The shaft ties a drone motor's rotor to its two bearings. Take the floor of the hub's blind hole as zero and measure downwards.

The hub's hole is 3.965 mm H6 and opens at 6.3 mm. It has to grip the shaft against 25 N, and 15 N more from trapped air when hot, with nothing else to hold it. The bearings' inner rings are 4 mm wide with bores of 3.992 to 4.000 mm. They lie from 6.3 to 10.3 mm and from 18.8 to 22.8 mm, and must slide on by hand, since the rotor is lowered through them. A DIN 471 circlip, 0.4 mm thick, bears under the lower ring and takes the 25 N. Nothing may reach below 24.3 mm, where the motor's body ends. It turns at up to 14,000 rpm. We need 3,000 a year.

One diameter can do both jobs. At 3.99 mm h5 the shaft is 0.002 to 0.015 mm loose in the bearings and 0.012 to 0.025 mm tight in the hub. Without a shoulder it can be ground centreless, straight through, which holds that tolerance cheaply.

It is 420 stainless: turned on drawn bar, hardened so that the rings don't wear it, then ground. Length is 23.8 mm, which stops 0.5 mm short of the limit.

The pressed end has a lead-in 0.6 mm long, so it starts straight in the hub without shaving it. The other end has a 0.3 mm chamfer to find the bearings. The circlip's groove is 3.8 mm across and 0.5 mm wide. It begins 0.1 mm above the ring's face, so the clip has room to snap in. Under 25 N its flank sees about 22 MPa.

The model, in FreeCAD:

```python
"""Shaft. Heights named _Z run upwards from the motor's mounting face, which lies 21.8 mm below the floor of the hub's hole."""

import FreeCAD as App
import Part
from FreeCAD import Vector

SHAFT_D = 4
REAR_BEARING_Z = -1
CLIP_T, CLIP_GROOVE_D, CLIP_GROOVE_W = 0.4, 3.8, 0.5  # DIN 471 for a 4 mm shaft: groove 3.8 h10 x 0.5 H13
CLIP_Z = REAR_BEARING_Z - CLIP_T
LEAD_IN = 0.3
EDGE = 0.2
JOURNAL_D = SHAFT_D - 0.01  # h5: 0.002 to 0.015 loose in both bearings
SHAFT_Z, SHAFT_TOP_Z = -2, 21.8  # the shaft is pressed home on the floor of the hub's hole
SHAFT_TAPER = 0.6  # length of the lead-in at its pressed end


def section(points):
    """Half section (radius, height) of a turned shape."""
    corners = [Vector(r, 0, z) for r, z in points]
    return Part.Face(Part.makePolygon(corners + corners[:1]))


def make_shaft():
    journal = JOURNAL_D / 2
    half = section([(0, SHAFT_Z), (journal - LEAD_IN, SHAFT_Z), (journal, SHAFT_Z + LEAD_IN), (journal, SHAFT_TOP_Z - SHAFT_TAPER), (journal - EDGE, SHAFT_TOP_Z), (0, SHAFT_TOP_Z)])
    shaft = half.revolve(Vector(0, 0, 0), Vector(0, 0, 1), 360)
    groove = Part.makeCylinder(SHAFT_D, CLIP_GROOVE_W, Vector(0, 0, CLIP_Z))
    groove = groove.cut(Part.makeCylinder(CLIP_GROOVE_D / 2, CLIP_GROOVE_W, Vector(0, 0, CLIP_Z)))
    return shaft.cut(groove)


result = make_shaft()
Part.show(result)
```
